Each side of a driverless van's roof needs a housing for one camera that looks outward. Take the datum on the flat roof side, at the middle of the housing, with z pointing out.

- The roof skin and a carrier behind it, 7 mm together, have an 18 mm hole at the datum for the lead and a 4 mm air tube. Two 4.2 mm holes lie 42.5 mm ahead of it and behind it. Nothing may be undone from outside.
- The camera sits on the axis, its seat 88 mm out and parallel to the skin. Its barrel is 20 mm across and 20 long, its rim 24 across. A 2 mm pin, 2.5 long, stands 13 mm to the rear and keeps it from rolling. It weighs 25 g. It is glued into its seat, and the housing is set on the roof in sealant.
- The roof side is flat for 55 mm below the datum and 75 above.

Sun, rain and washing, -20 to 55 °C. 2,000 a year.

The housing stands in the weather and carries only 25 g, so a thin cup will do. It is moulded in ASA, which keeps its colour in the sun without paint.

The foot is 96 x 78 mm, inside the flat part of the roof. Walls are 2.5 mm, which the camera's pin just fills. They lean in by 5° to leave the tool, and with R16 at the end edges a flat of about 51 x 33 mm remains for the 24 mm rim. The seat is 20.25 mm and the pin's hole 2.2.

Screws come from behind, so a 6 mm wide rib on each end wall holds a hole for a 3.5 mm tapping screw. Each hole is slotted toward the hollow: a blade of the core forms it, where a free pin 46 mm long would bend. The gate enters the side of a long wall on a small upright land, so the rim that seats on the roof stays clean.

The model, in FreeCAD:

```python
"""Top pod."""

import math
import FreeCAD as App
import Part
from FreeCAD import Vector

SMALL_PILOT = 2.8
POD_WALL = 2.5
EDGE_GATE = (10, 1.2)  # wide and deep; it enters the side of the pod's wall, off the rim that seats
TOP_POD = (96, 78, 88, 5, 32, 16, 85)
CAMERA_SEAT = 20.25
CAMERA_PIN, CAMERA_PIN_HOLE = 13, 2.2  # a pin beside the seat keeps each camera from rolling
CASE_GASKET_FITTED = 2
Z = Vector(0, 0, 1)


def tan(angle):
    return math.tan(math.radians(angle))


def hole(place, d, depth, start=0):
    """Feature: a hole down from a place, from start above it."""
    return Part.makeCylinder(d / 2, depth + start, place - Z * depth)


def rounded_rectangle(w, h, r, z):
    x, y = w / 2 - r, h / 2 - r
    centres = [(x, y), (-x, y), (-x, -y), (x, -y)]
    arcs = [
        Part.makeCircle(r, Vector(cx, cy, z), Z, 90 * i, 90 * (i + 1))
        for i, (cx, cy) in enumerate(centres)
    ]
    edges = []
    for i, arc in enumerate(arcs):
        following = arcs[(i + 1) % 4]
        edges += [arc, Part.makeLine(arc.Vertexes[-1].Point, following.Vertexes[0].Point)]
    return Part.Wire(edges)


def drafted(w, h, r, z0, z1, taper):
    inset = (z1 - z0) * tan(taper)
    bottom = rounded_rectangle(w, h, r, z0)
    top = rounded_rectangle(w - 2 * inset, h - 2 * inset, r - inset, z1)
    return Part.makeLoft([bottom, top], True, True)


def pod_form(size, wall):
    length, width, height, taper, corner, edge, _ = size
    top = height - wall
    form = drafted(length - 2 * wall, width - 2 * wall, corner - wall, 0, top, taper)
    rim = [e for e in form.Edges if e.CenterOfMass.z > top - 0.01]
    return form.makeFillet(edge - wall, rim)


def screw_port():
    """A rib that stands on a wall toward +x, and the slotted hole in it; both start below the rim, where the cup's form trims them."""
    depth, low = 48, -CASE_GASKET_FITTED
    pilot = Part.makeCone(SMALL_PILOT / 2, SMALL_PILOT / 2 - depth * tan(0.5), depth, Vector(0, 0, low))
    slot = drafted(8, 2.2, 0.6, low, low + depth, 0.5).translated(Vector(-4, 0, 0))
    rib = drafted(16, 6, 2, low, 100, -0.5).translated(Vector(5, 0, 0))
    return rib, pilot.fuse(slot).removeSplitter()


def at_pod_ends(shape, size):
    moved = shape.translated(Vector(size[-1] / 2, 0, 0))
    return [moved.rotated(Vector(0, 0, 0), Z, turn) for turn in (0, 180)]


def gate_land(width):
    """Feature: the upright land at the foot of a drafted wall, to which the gate is cut flush"""
    return Part.makeBox(EDGE_GATE[0], POD_WALL / 2, EDGE_GATE[1], Vector(-EDGE_GATE[0] / 2, -width / 2, 0))


def pod(size, seat):
    """Feature: a moulded cup with a screw port on each end wall, and holes at the seat."""
    rib, port = screw_port()
    inside = pod_form(size, POD_WALL)
    middle = pod_form(size, POD_WALL / 2)
    cup = pod_form(size, 0).cut(inside)
    cup = cup.fuse(gate_land(size[1])).removeSplitter()
    for one in at_pod_ends(rib, size):
        cup = cup.fuse(one.common(middle))
    cup = cup.removeSplitter()
    for one in at_pod_ends(port, size):
        cup = cup.cut(one.common(inside))
    cup = cup.cut(hole(seat, CAMERA_SEAT, POD_WALL + 0.5, 1))
    cup = cup.cut(hole(seat + Vector(CAMERA_PIN, 0, 0), CAMERA_PIN_HOLE, POD_WALL + 0.5, 1))
    return cup.removeSplitter()


size = TOP_POD

result = pod(size, Vector(0, 0, size[2]))
Part.show(result)
```
